- Closes the open side of a 60 mm radial impeller that turns at 30,000 rpm and gives 4,000 Pa.
- Heights are from the fixed deck that it runs over, positive toward the impeller.
- Impeller: PA6-GF30, with its plate at 8 mm. Seven backward-curved vanes, 1.2 mm thick at the plate and 1.1 mm at the shroud, run from 13 to 28 mm radius and end at 2 mm. In plan, each vane's middle line is an arc from 13 mm radius at 0° through 21 mm at 38° to 28.2 mm at 64°, counter-clockwise seen from the plate, and its ends are round. This part is to be joined to them for good.
- Inlet: the deck has a ring-shaped trough between 10.7 and 13 mm radius, with its floor at -3 mm. Part of the shroud must run in it without touching and keep air from slipping back.
- The joined impeller is balanced by removing material.
- Room air with some damp and fine dust. 30,000 a year.

At 30,000 rpm the rim moves at 94 m/s. A free ring at that speed carries density times speed squared, 1,360 x 94² = 12 MPa, which glass-filled nylon bears. The impeller is PA6-GF30 as well, so the two can be welded.

The shroud is a flat disc, 60 mm across and 1.5 mm thick, held 1 mm above the deck. Seven grooves, 0.5 mm deep, take the vanes' ends. They set the angle and the centre before welding, and leave a 5.5 mm channel for the air. The weld is ultrasonic. On a flat floor a vane's plain end would bear over its whole 1.1 mm and melt unevenly, too weak a joint for this speed. So each groove's floor has an energy ridge along its middle, 0.3 mm high and 0.35 mm wide, whose melt fills the 0.05 mm on each side of the vane. The model shows the ridges as moulded; until they melt, the vanes stand 0.2 mm deep in the grooves.

At the eye, a neck of 25 mm outside and 1.3 mm wall reaches down into the trough. It keeps 0.5 mm from both walls and from the floor. The inner edge between neck and disc is rounded by 1 mm where the air turns outward.

The rim is left plain, so the balancing machine can mill it. The mould's core forms the eye, the grooves and their ridges, and no slide is needed.

The model, in FreeCAD:

```python
"""Impeller shroud, with z toward the impeller. The deck's upper face, the brief's zero, is at z = 33; DECK_Z is the deck's underside."""

import math
import FreeCAD as App
import Part
from FreeCAD import Vector

DECK_Z = 31
INLET_D = 26
IMPELLER_D = 60
VANES = 7
VANE_T = 1.2
SHROUD_Z = 34
IMPELLER_T = 1.5
EYE_GAP = 0.5
RIDGE_W, RIDGE_H = 0.35, 0.3  # energy ridges for the ultrasonic weld

Z = Vector(0, 0, 1)


def polar(r, angle):
    return Vector(r * math.cos(math.radians(angle)), r * math.sin(math.radians(angle)), 0)


def rounded(corners):
    """A face in the xz plane through (r, z, corner radius)."""
    corners = [(*c, 0)[:3] for c in corners]
    points = [Vector(x, 0, z) for x, z, r in corners]
    bends = []
    for i, (x, z, r) in enumerate(corners):
        p = points[i]
        a = (points[i - 1] - p).normalize()
        b = (points[(i + 1) % len(points)] - p).normalize()
        half = a.getAngle(b) / 2
        start = p + a * (r / math.tan(half))
        middle = p + (a + b).normalize() * (r / math.sin(half) - r)
        end = p + b * (r / math.tan(half))
        bends.append((start, middle, end))
    edges = []
    for i, (start, middle, end) in enumerate(bends):
        edges.append(Part.LineSegment(bends[i - 1][2], start).toShape())
        if corners[i][2]:
            edges.append(Part.Arc(start, middle, end).toShape())
    return Part.Face(Part.Wire(edges))


def turned(points):
    """An (r, z, corner radius) outline revolved about z."""
    return rounded(points).revolve(Vector(0, 0, 0), Z, 360)


def around(shape):
    """The shape repeated for each vane."""
    return [shape.rotated(Vector(0, 0, 0), Z, 360 * k / VANES) for k in range(VANES)]


NECK_R, NECK_T, NECK_Z = INLET_D / 2 - EYE_GAP, 1.3, DECK_Z - 0.5
VANE_LINE = Vector(INLET_D / 2, 0, 0), polar(21, 38), polar(IMPELLER_D / 2 - 1.8, 64)


def vanes():
    """The plans of the backward-curved vanes."""
    line = Part.Arc(*VANE_LINE).toShape()
    centre, radius = line.Curve.Center, line.Curve.Radius
    w = VANE_T / 2
    outer = [centre + (p - centre) * ((radius + w) / radius) for p in VANE_LINE]
    inner = [centre + (p - centre) * ((radius - w) / radius) for p in VANE_LINE]
    first = VANE_LINE[0] - line.tangentAt(line.FirstParameter) * w
    last = VANE_LINE[2] + line.tangentAt(line.LastParameter) * w
    slot = Part.Wire([
        Part.Arc(*outer).toShape(),
        Part.Arc(outer[2], last, inner[2]).toShape(),
        Part.Arc(*inner[::-1]).toShape(),
        Part.Arc(inner[0], first, outer[0]).toShape(),
    ])
    return around(Part.Face(slot))


def ridges(floor):
    """The energy ridges along the middles of the grooves; the lower half of each section is sunk in the disc."""
    line = Part.Arc(*[p + Z * floor for p in VANE_LINE]).toShape()
    start = line.valueAt(line.FirstParameter)
    side = line.tangentAt(line.FirstParameter).cross(Z)
    a = start - Z * RIDGE_H - side * RIDGE_W
    b = start - Z * RIDGE_H + side * RIDGE_W
    c = start + Z * RIDGE_H
    section = Part.Face(Part.makePolygon([a, b, c, a]))
    angle = math.degrees(line.LastParameter - line.FirstParameter)
    return around(section.revolve(line.Curve.Center, line.Curve.Axis, angle))


top = SHROUD_Z + IMPELLER_T
p = turned([(NECK_R - NECK_T, NECK_Z), (NECK_R - 0.05, NECK_Z), (NECK_R, SHROUD_Z, 0.4), (IMPELLER_D / 2, SHROUD_Z), (IMPELLER_D / 2, top), (NECK_R - NECK_T + 0.05, top, 1)])
p = p.cut([vane.translated(Z * (top - 0.5)).extrude(Z * 1.5) for vane in vanes()])
p = p.fuse(ridges(top - 0.5)).removeSplitter()

result = p
Part.show(result)
```
